One hand of a two-armed wafer robot is carried above the other by a post beside the wafers' path. We need the piece from the wrist to that post.

Datum: wrist axis, z = 0 at this piece's underside.
- Wrist hub: 58 mm across, top at z = 3, six M4 on a 48 circle, the first 30° from +x. A 38 mm lock nut on it reaches z = 10.
- Fixed seal tongue: 63.8 to 70.2 mm across, up to z = 2.5.
- Post: base 65 × 20 at (−131.5, 103), standing at z = 18. Along x it has M5 threads at ±23, 3 mm dowels at ±13 and a 13 mm cable bore in the middle.
- The other hand's fork passes over the wrist at z = 26.

An air tube and thin leads run from the wrist into the post's bore and must be enclosed, under a separate lid. The load is 2 kg at (−380, −75), besides the hand's own weight. Clean room; 120 a year.

Two kilograms at 387 mm from the wrist give 7.6 N·m, so stiffness and cable room shape this piece more than strength does. I mill it from 6061-T6 plate, underside first, because the seats that locate it are there.

It is 18 mm high. With a 2 mm lid that leaves 6 mm under the passing fork. The upper 9 mm is a pocket for tube and leads; the lower 9 mm is a solid floor. Toward the post the pocket narrows to a 14 mm channel that ends under the post's bore, so the metal round the dowels and screws stays whole.

At the wrist a 58 mm seat, 3 deep, centres it on the hub. A groove from 63 to 71 mm across, 3 deep, runs round the seal tongue with 0.4 mm on each side. The 39 mm hole clears the lock nut.

The post's M5 screws come from below with their heads sunk 6 mm, so nothing stands out over the forearm.

The model, in CadQuery:

```python
"""Bracket foot."""

import math
import cadquery as cq

PITCH = {2.5: 0.45, 3: 0.5, 4: 0.7, 5: 0.8, 6: 1, 8: 1.25}
CLEAR = {2.5: 2.9, 3: 3.4, 4: 4.5, 5: 5.5, 6: 6.6, 8: 9}
CAP_HEAD = {3: 5.5, 4: 7, 5: 8.5, 6: 10, 8: 13}
FIT = 0.02  # a hole is reamed so much under to grip a dowel or bearing, and so much over to take a dowel by hand


def polar(radius, angle, centre=(0, 0)):
    return centre[0] + radius * math.cos(math.radians(angle)), centre[1] + radius * math.sin(math.radians(angle))


def bolt_circle(d, count, start=0, centre=(0, 0)):
    return [polar(d / 2, start + 360 * k / count, centre) for k in range(count)]


FOREARM_Z = 820
LINK_H = 40
HUB_D = 58
HUB_H = 22
HUB_BOLTS = bolt_circle(48, 6, 30)
WRIST_HUB_Z = 25
SEAL_GROOVE = (63, 71)
SEAL_TOP = 7
WRIST_Z = 864
WRIST_R = 40
WRIST_SEAT = FOREARM_Z + WRIST_HUB_Z + HUB_H - WRIST_Z
WRIST_GROOVE_DEEP = FOREARM_Z + LINK_H + SEAL_TOP - WRIST_Z
BRACKET_H, BRACKET_FLOOR, BRACKET_X, BRACKET_Y = 18, 9, (-164, -99), (93, 113)
BRACKET_POST_AT = (sum(BRACKET_X) / 2, sum(BRACKET_Y) / 2)
BRACKET_BOLTS = [(-23, 0), (23, 0)]
BRACKET_DOWELS = [(-13, 0), (13, 0)]
BRACKET_FOOT = [(0, 0, WRIST_R), (-102, 110, 3), (-161, 110, 3), (-161, 83, 3)]
BRACKET_FOOT_POCKET = [(0, 0, 33), (-82, 80, 7), (-117, 94, -7), (-131.5, 103, 7), (-133, 85, 7)]
BRACKET_FOOT_SCREWS = [polar(36.5, 52), polar(36.5, 232), (-68, 83), (-152, 84)]


def tangents(circles):
    """A line wrapped anticlockwise round circles (x, y, r), hollow where r < 0: each circle with the headings in and out."""
    out = [math.atan2(b[1] - a[1], b[0] - a[0]) + math.asin((a[2] - b[2]) / math.dist(a[:2], b[:2])) for a, b in zip(circles, circles[1:] + circles[:1])]
    return [(c, out[k - 1], out[k - 1] + math.copysign((out[k] - out[k - 1]) * math.copysign(1, c[2]) % math.tau, c[2])) for k, c in enumerate(circles)]


def on_round(circle, heading):
    return circle[0] + circle[2] * math.sin(heading), circle[1] - circle[2] * math.cos(heading)


def slab(circles, z0, z1):
    arcs = [[on_round(c, h) for h in (a, (a + b) / 2, b)] for c, a, b in tangents(circles)]
    outline = cq.Workplane("XY", origin=(0, 0, z0)).moveTo(*arcs[-1][2])
    for start, middle, end in arcs:
        outline = outline.lineTo(*start).threePointArc(middle, end)
    return outline.close().extrude(z1 - z0)


def seat(d, depth, lead=0.5):
    """A bore with a lead-in."""
    profile = [(0, 0), (d / 2 + lead, 0), (d / 2, lead), (d / 2, depth), (0, depth)]
    return cq.Workplane("XZ").polyline(profile).close().revolve(360, (0, 0), (0, 1))


def ring_groove(sizes, depth):
    """In an underside at z = 0."""
    return cq.Workplane("XY").circle(sizes[1] / 2).circle(sizes[0] / 2).extrude(depth)


floor = cq.Workplane("XY", origin=(0, 0, BRACKET_FLOOR))
top = cq.Workplane("XY", origin=(0, 0, BRACKET_H))
post_top = cq.Workplane("XY", origin=(*BRACKET_POST_AT, BRACKET_H))
post_underside = cq.Workplane(cq.Plane(origin=(*BRACKET_POST_AT, 0), xDir=(1, 0, 0), normal=(0, 0, -1)))

foot = (
    slab(BRACKET_FOOT, 0, BRACKET_H)
    .cut(slab(BRACKET_FOOT_POCKET, BRACKET_FLOOR, BRACKET_H))
    .cut(seat(HUB_D, WRIST_SEAT))
    .cut(ring_groove(SEAL_GROOVE, WRIST_GROOVE_DEEP))
)
foot = foot.copyWorkplane(floor).pushPoints([(0, 0)]).hole(39, BRACKET_FLOOR)
foot = foot.copyWorkplane(floor).pushPoints(HUB_BOLTS).hole(CLEAR[4], BRACKET_FLOOR)
foot = foot.copyWorkplane(post_underside).pushPoints(BRACKET_BOLTS).cboreHole(CLEAR[5], CAP_HEAD[5] + 1, 6, BRACKET_H)
foot = foot.copyWorkplane(post_top).pushPoints(BRACKET_DOWELS).hole(3 + FIT, 5)
# Blind threads, drilled three pitches deeper.
foot = (
    foot.copyWorkplane(top)
    .pushPoints(BRACKET_FOOT_SCREWS)
    .cboreHole(round(2.5 - PITCH[2.5], 2), 2.5, 7, 7 + 3 * PITCH[2.5])
)

result = foot
```
